In a robot joint the wires pass through the middle of a hollow shaft that spins at 3,000 rpm. We need a liner that keeps them off it. The liner turns slowly with the joint's output and also carries that rotation back to an angle sensor's hub.

Datum: the reducer's mounting face; forward is toward the output.
- The output flange has a seat from 22.6 to 29 mm forward, with a stop at 29.
- The sensor's hub has a seat from 69.5 to 75.5 mm back, with a stop at 75.5. A bearing sets the hub's position, so the liner mustn't push on it.
- Both seats will be bored to suit the liner, for adhesive.
- The spinning shaft's narrowest bore is 29 mm.
- Inside run a 6 mm harness and a 4 mm camera lead, which twist as the joint turns.

Two per robot, 200 a year.

Two diameters settle this piece: 29 mm of spinning bore outside, and 10 mm of cables side by side inside. A 26 mm tube with a 2 mm wall leaves 1.5 mm of air all round and a 22 mm bore, more than twice the cables' width, so they can twist without jamming.

It only turns a sensor hub, so the torque is tiny. What counts is that it runs straight and doesn't slip. Drawn 6061 tube is straight enough as it comes. It is sawn to length and tumbled, which also takes the burrs off the ends before wires are pulled through.

The length is 104 mm, from the stop at 29 mm to 75 mm back. That ends 0.5 mm short of the hub's stop, so the bearing alone decides where the hub sits. The adhesive still has 5.5 mm of seat there. Plain ends need no threads or grooves, which would weaken the wall.

The part in build123d (millimetres):

```python
"""Large cable tube."""

from functools import cache
from types import SimpleNamespace
from build123d import *

BEARING_W = 7
BRAKE_H = 11
BRAKE_FLANGE = 2
STANDOFF = 13
FLOAT = 1
SENSOR_H = 0.9
AIR_GAP = 0.4


def joint_size(**sizes):
    """One size of joint. Depths count from the reducer's seat toward the motor, heights toward the output."""
    s = type("JointSize", (SimpleNamespace,), {"__hash__": object.__hash__})(**sizes)
    s.input_end = s.length - s.out_z - 1
    s.windings = s.depth + 2
    s.stack_front = s.windings + (s.stator_l - s.stack) / 2
    s.stack_back = s.stack_front + s.stack
    s.bearing = s.windings + s.stator_l + 2
    s.race = s.bearing - FLOAT
    s.case_end = s.bearing + 2.5
    s.plate_end = s.bearing + BEARING_W + 1.5
    s.shaft_end = s.plate_end + BRAKE_H + 0.5
    s.board = s.plate_end + BRAKE_FLANGE + STANDOFF
    s.tracks = s.board - SENSOR_H - AIR_GAP
    s.steady_back = s.shaft_end - 1
    s.steady_front = s.steady_back - s.steady[2]
    s.board_hole = s.nose[1] + 1
    s.rear_pcd = (s.case_d + s.stator_d) / 2
    s.lead_r = (s.stator_d + s.bearing_od) / 4
    s.web_front = s.out_z + s.flange_t
    s.web_back = s.web_front + s.web_t
    s.boss_d = s.tube_d + 8
    s.skirt_d = s.od + 1.5
    s.cap_at = round(0.275 * s.shell)
    s.cap_r = round(0.44 * s.shell, 1)
    return s


DISC_65 = (47, 65, 57.5, 64, 1.5)
DISC_45 = (29.5, 45, 36.7, 32, 2)
LARGE = joint_size(name="Large", shell=126, side=86, down=132, head=158, head_r=14, head_cap=92, rim_t=6, radials=8, radial_screw=(5, 16),
                   gear=25, ratio=120, rated=140, peak=217, shock=395, od=115, ft=9, pcd=102, n=12, screw=(4, 16), body=90, depth=27.5, out_z=21, length=55.5, bore=29, shaft=35,
                   out_d=76, out_pcd=57, out_n=12, out_screw=(4, 20), in_d=42, in_pcd=35.5, gear_grams=(1428, 420, 200),
                   stator_d=85, stack=15, stator_l=24, gap_d=63, rotor_bore=51, rim=2.2, torque=1.65, motor_grams=(189, 160, 134),
                   bearing_d=50, bearing_od=65, bearing_kn=6.1, bearing_grams=52, waves=6, brake_grams=(210, 45),
                   case_d=98, spigot=110, shaft_bore=42, brake_d=80, brake=2, tube_d=26, tube_wall=2, flange_t=5, web_t=10, lead_d=7, felt=3,
                   dowel=(5, 20), steady=(35, 44, 5), steady_kn=1.9, steady_grams=15, nose=(19, 22), motor_disc=DISC_65, output_disc=DISC_45, bus_in=(2, 2), bus_out=(1, 4), motor_rows=2, releases=6)


def broken(profile):
    """Radius and z of a turned profile, given as (diameter, z) or (diameter, z, chamfer)."""
    corners, points = [Vector(p[0] / 2, p[1]) for p in profile], []
    for k, (at, given) in enumerate(zip(corners, profile)):
        near = (corners[k - 1], corners[(k + 1) % len(corners)])
        points += [at + (other - at).normalized() * given[2] for other in near] if len(given) > 2 else [at]
    return [(round(p.X, 4), round(p.Y, 4)) for p in points]


def half_section(profile):
    with BuildSketch(Plane.XZ) as section:
        Polygon(*broken(profile), align=None)
    return section.sketch


def made_of(profile):
    with BuildPart() as piece:
        revolve(half_section(profile), Axis.Z)
    return piece.part


def ring(inside, outside, z0, z1):
    return made_of([(inside, z0), (outside, z0), (outside, z1), (inside, z1)])


def cable_tube_ends(s):
    return 0.5 - s.shaft_end, s.web_front + 3


@cache
def make_cable_tube(s):
    return ring(s.tube_d - 2 * s.tube_wall, s.tube_d, *cable_tube_ends(s))


result = make_cable_tube(LARGE)
```
